- The rail closes the top of a contest robot's rear wall and takes most of a blow on the stop button.
- Datum: y from the centreline, x forward from the posts' rear faces, z from the tops of the side rails.
- Two corner posts and two inner uprights meet it from the front: M3 at y ±142 and ±83 mm, z -8, nuts fixed in the posts. The uprights reach z 0 and stand between y 76 and 91 mm on each side.
- Two crossbars end under it with their tops at z 0: M3 from above at y ±36, x 6.5 mm.
- The stop button's panel hangs from it on spacers whose upper ends are at z 0: M3 at y ±11, x 8 mm.
- Loads: 62 N down, shared by the two panel screws, and at the same time 14 N down from each crossbar.
- Room: up to z 7 with screw heads, and y ±155 mm. A switch and a key face rearward below z -21.
- Dry indoor use; one a year.

Six frame members bolt to this rail, some behind an upright face and some under a level one. A single angle laps both: one leg lies against the posts' rear faces, the other over the tops of side rails, uprights and crossbars. I use 304 mm of 15 x 15 x 2 mm 6063-T6, sawn and drilled in a jig.

The uprights bear directly under the level leg, so the bending span is only the 152 mm between them. Each panel screw pulls with 31 N at 65 mm from its upright, and each crossbar with 14 N at 40 mm: 2,575 N mm, or 23 MPa on a section modulus of 110 mm³.

The metal rises 2 mm above the side rails and a pan head adds 2.4 mm, inside the 7 mm allowed. Eight 3.4 mm holes take M3 screws, four in each leg. The upright leg ends at z -13, well clear of the switch and key.

CAD program (build123d, mm):

```python
"""Rear top rail, drawn from the middle of its outer corner: x runs down, y forward, z to the robot's right.
The screws' places are the robot's: x forward from this rail's rear face, y to the left, z up from the table.
There the brief's zero lies at x 2, z 343."""

from typing import NamedTuple
from build123d import *

LEFT, RIGHT = 1, -1
SIDES = (LEFT, RIGHT)
FORE = Vector(1, 0, 0)
AFT = Vector(-1, 0, 0)
OUT = Vector(0, 1, 0)
UP, DOWN = Vector(0, 0, 1), Vector(0, 0, -1)
HANGING = (Align.CENTER, Align.CENTER, Align.MAX)
LEG, WALL = 15, 2  # the frame's angle
SHEET = 2
LENGTH, HALF_WIDTH, HEIGHT = 270, 152, 345
POST_SCREW_X, POST_SCREW_Y = (10, LENGTH - 10), 142
TOP_SCREW_Z = 335
END_GAUGE = 8.5  # screws through the top of an end rail, from its outer face
CROSSBAR_SCREW_Y = 36
UPRIGHT_SCREW_Y = 83
CLEARANCE = {2: 2.4, 3: 3.4, 4: 4.5, 6: 6.6, 8: 9, 10: 10.5}
SINK_D = 6.72  # head of ISO 10642 M3
SHORT_SPACER = 15
PANEL_SPACER_Y = 11


def handed(vector, side):
    """A point or direction of the left side, on the given side."""
    x, y, z = vector
    return Vector(x, y * side, z)


def frame(origin, z, y=None):
    """A place whose own z, and y if it matters, point as given."""
    z = Vector(z)
    return Plane(origin, x_dir=None if y is None else Vector(y).cross(z), z_dir=z).location


def bar(heel, first, second, side=LEFT):
    """The place of an angle: the middle of its heel, and the ways that its two legs point."""
    first, second = handed(first, side), handed(second, side)
    return frame(handed(heel, side), first.cross(second), second)


def spread(middle, pitch):
    return middle - pitch / 2, middle + pitch / 2


def middle(pair):
    return (pair[0] + pair[1]) / 2


def span(pair):
    return pair[1] - pair[0]


REAR_RAIL_AT = bar((0, 0, HEIGHT), DOWN, FORE)


class Screw(NamedTuple):
    head: str
    d: int
    length: int
    seat: Vector  # where the head bears
    way: Vector  # the way that the head faces
    grip: float  # from head to nut; 0 in a tapped hole
    clinched: bool = False  # its nut is pressed into the piece behind

    @property
    def kind(self):
        return f"{self.head} screw M{self.d}x{self.length}"

    @property
    def place(self):
        return frame(self.seat, self.way)

    @property
    def nut_place(self):
        return frame(self.seat - self.way * self.grip, -self.way, FORE if self.way.Y else OUT)


def screws(length, way, seats, grip=0, sides=SIDES, head="Pan", d=3, clinched=False):
    """Like screws at seats of the left side, and their mirror images."""
    return [Screw(head, d, length, handed(seat, s), handed(way, s), grip, clinched) for s in sides for seat in seats]


LAP = 2 * WALL
REAR_RAIL_POST = screws(8, AFT, [(0, y, TOP_SCREW_Z) for y in (POST_SCREW_Y, UPRIGHT_SCREW_Y)], LAP, clinched=True)
CROSSBAR_RAIL = screws(8, UP, [(x, CROSSBAR_SCREW_Y, HEIGHT) for x in (END_GAUGE, LENGTH - END_GAUGE)], LAP)
PANEL_RAIL = screws(25, UP, [(POST_SCREW_X[0], PANEL_SPACER_Y, HEIGHT)], WALL + SHORT_SPACER + SHEET)


def box(x, y, z, mode=Mode.ADD):
    """A block between pairs of limits."""
    with Locations((middle(x), middle(y), middle(z))):
        Box(abs(span(x)), abs(span(y)), abs(span(z)), mode=mode)


def angle(first, second, wall, length):
    """A length of angle: heel on the z axis, first leg along x, second along y."""
    box((0, first), (0, wall), spread(0, length))
    box((0, wall), (0, second), spread(0, length))


def drill(place, *joints):
    """Clearance holes and countersinks for these screws, in the piece that stands at place."""
    for joint in joints:
        seats, d = [place.inverse() * s.place for s in joint], joint[0].d
        with Locations(*seats):
            Cylinder(CLEARANCE[d] / 2, joint[0].grip or joint[0].length, align=HANGING, mode=Mode.SUBTRACT)
            if joint[0].head == "Countersunk":
                Cone(d / 2, SINK_D / 2, (SINK_D - d) / 2, align=HANGING, mode=Mode.SUBTRACT)


with BuildPart() as rail:
    angle(LEG, LEG, WALL, 2 * HALF_WIDTH)
    drill(REAR_RAIL_AT, REAR_RAIL_POST, CROSSBAR_RAIL, PANEL_RAIL)

result = rail.part
```
